Two cutter blades, each 5.6 mm thick, shear face to face and turn on this bolt. Take their common face as z = 0.

The lower blade is the frame and has a ground 8 mm hole; the bolt must sit in it without turning or working loose. The upper blade has an 8 mm bore and swings freely. Above it come a 3 mm spacer with a 6.2 mm bore and an M6 nylon-insert lock nut, at most 7 mm high. Tightening that nut must set the play between the blades to about 0.06 mm, and take up wear later. The user has ordinary 10 mm spanners.

On a jammed cut the upper blade pushes sideways with about 17 kN. The joint is greased and works outdoors. We build 10,000 cutters a year, with one bolt in each.

The nut can only set the play if it clamps on the blade and not on the bolt. The 7.95 mm journal therefore stops at z = 5.3, about 0.3 mm inside the upper blade. A 5.35 mm neck gives the thread its run-out and ends inside the spacer.

The seat is 8.02 mm, a press fit, with a short cone leading up to it. The 10 mm hexagon head, 4 mm high, bears on the lower blade's back and gives a spanner a hold.

Shear at the blades' common face is 17 kN / 49.6 mm² = 340 MPa. Bending is harsher: 17 kN × 2.8 mm on 49 mm³ is 970 MPa if the bolt is counted as a plain cantilever. That calls for 42CrMo4 tempered to class 12.9. The bolt is headed, its thread rolled, and its seat and journal ground after hardening.

The model, in CadQuery:

```python
"""Pivot bolt."""

import math

import cadquery as cq

PLATE = 5.6  # 6 mm plate, ground on both faces
PRESS, RUN = 0.02, 0.1  # added to a pressed shaft in its ground bore; half of RUN is taken off a running one
LEAD, CONE = 0.3, 0.6  # a journal ends so far inside its hole; a chamfer's length
SEAT_END = -0.5  # a short cone leads from a pin's journal up to its press seat
BOLT_D, THREAD_D, THREAD_L = 8, 6, 10.3
BOLT_AF, BOLT_HEAD, NECK_D, NECK_L = 10, 4, 5.35, 1.2  # hexagon and the thread's run-out

JOURNAL = PLATE - LEAD  # of the pivot bolt


def bolt_section():
    """The shank. Its journal ends inside the upper blade, so that the lock nut sets the blades' play."""
    seat, journal, neck = (d / 2 for d in (BOLT_D + PRESS, BOLT_D - RUN / 2, NECK_D))
    end = JOURNAL + THREAD_L
    return [(seat, -PLATE), (seat, SEAT_END), (journal, -LEAD), (journal, JOURNAL),
            (neck, JOURNAL), (neck, JOURNAL + NECK_L), (THREAD_D / 2, JOURNAL + NECK_L + 0.3),
            (THREAD_D / 2, end - CONE), (THREAD_D / 2 - CONE, end), (0, end)]


shank = (
    cq.Workplane("XZ")
    .polyline([(0, -PLATE), *bolt_section()])
    .close()
    .revolve(360, (0, 0, 0), (0, 1, 0))
)

bolt = (
    cq.Workplane("XY", origin=(0, 0, -PLATE))
    .polygon(6, BOLT_AF / math.cos(math.pi / 6))
    .extrude(-BOLT_HEAD)
    .union(shank)
)

result = bolt
```
